Running through the hollow rotor of a robot's elbow joint, this part carries the output's rotation to an encoder at the far end and shields four thin wires from the spinning shaft. It starts at a shoulder in the output flange, taken as zero, where a 9.97 mm bore holds it for 9.8 mm; a lip seal for a 10 mm shaft runs on it from 21 to 24 mm with grease on one side, the rotor's 11 mm bore surrounds it from 24.2 to 74.8 mm at 3,000 rpm, and an encoder hub with a 10.03 mm bore slides on from 79.5 mm and closes at 85.1 mm. Fifty are needed a year.

Seal, flange and hub all ask for 10 mm outside, which leaves the wall and the length to me. A 1 mm wall gives the wires an 8 mm bore. It is still stiff: 10 N from the wires at mid-span, over 70 mm between supports, bends it by about 0.001 mm, and the gap to the rotor is 0.5 mm.

The seal's lip rubs at π × 10 mm × 50 per second = 1.6 m/s. That calls for a smooth and hard track, usually of 45 HRC or about 450 HV. I take 304 stainless tube, turned to length and ground outside over its whole length, but bare it has only about 200 HV, and the lip would wear a groove and let grease past. So it is ground to 9.94 mm, hard-chromed outside, which gives the lip a track of at least 800 HV, and ground again to 10 mm, which leaves 0.03 mm of chrome. The same ground surface serves the press fit in the flange and the sliding fit of the hub.

At 84.5 mm long it gives the hub 5 mm of guidance and leaves 0.6 mm for setting the encoder. Both ends have a 0.4 mm chamfer outside, which leads the tube through the seal without cutting the lip.

CAD program (CadQuery, mm):

```python
"""Medium cable tube. z = 0 is the joint's output face; the shoulder in the flange, the brief's zero, lies at z = -1."""

import cadquery as cq

BEARING_Z = 6
CABLE_TUBE = 10
CABLE_BORE = 8
TUBE_START = -1
BRIDGE_THICK = 4
MOTOR_PLATE = 6
SUPPORT_THICK = 2
SPACER = 4
BOARD_THICK = 1.6
HUB_FLOAT = 0.6
FLOOR_Z = 11
BOARD_Z = FLOOR_Z + SUPPORT_THICK + SPACER
BRIDGE_Z = BOARD_Z + BOARD_THICK + SPACER
HUB_END_Z = BRIDGE_Z + BRIDGE_THICK
TUBE_END_Z = HUB_END_Z - 1 - HUB_FLOAT

bearing = (40, 65, 10)  # bore, outside, width
cup = (44, 11.5, 27)  # outside, length, boss
hub = (19, 6, 4, 22, 2.5)  # screw circle, screws, thread, screw length, thickness of the clamp disc
motor = (48, 27, 20)  # outside, bore, length

bearing_top = BEARING_Z + bearing[2]
cup_z = bearing_top + hub[4] + 0.5
plate_z = cup_z + cup[1]
stator_z = plate_z + MOTOR_PLATE + 1
rear_z = stator_z + motor[2] + 1
end = rear_z + TUBE_END_Z

# Hard-chromed outside, 0.03 thick when ground to size, for the seal's lip, which its chamfers lead on.
result = (
    cq.Workplane("XY", origin=(0, 0, TUBE_START))
    .circle(CABLE_TUBE / 2)
    .extrude(end - TUBE_START)
    .edges("%CIRCLE")
    .chamfer(0.4)
    .faces(">Z")
    .workplane()
    .hole(CABLE_BORE)
)
```
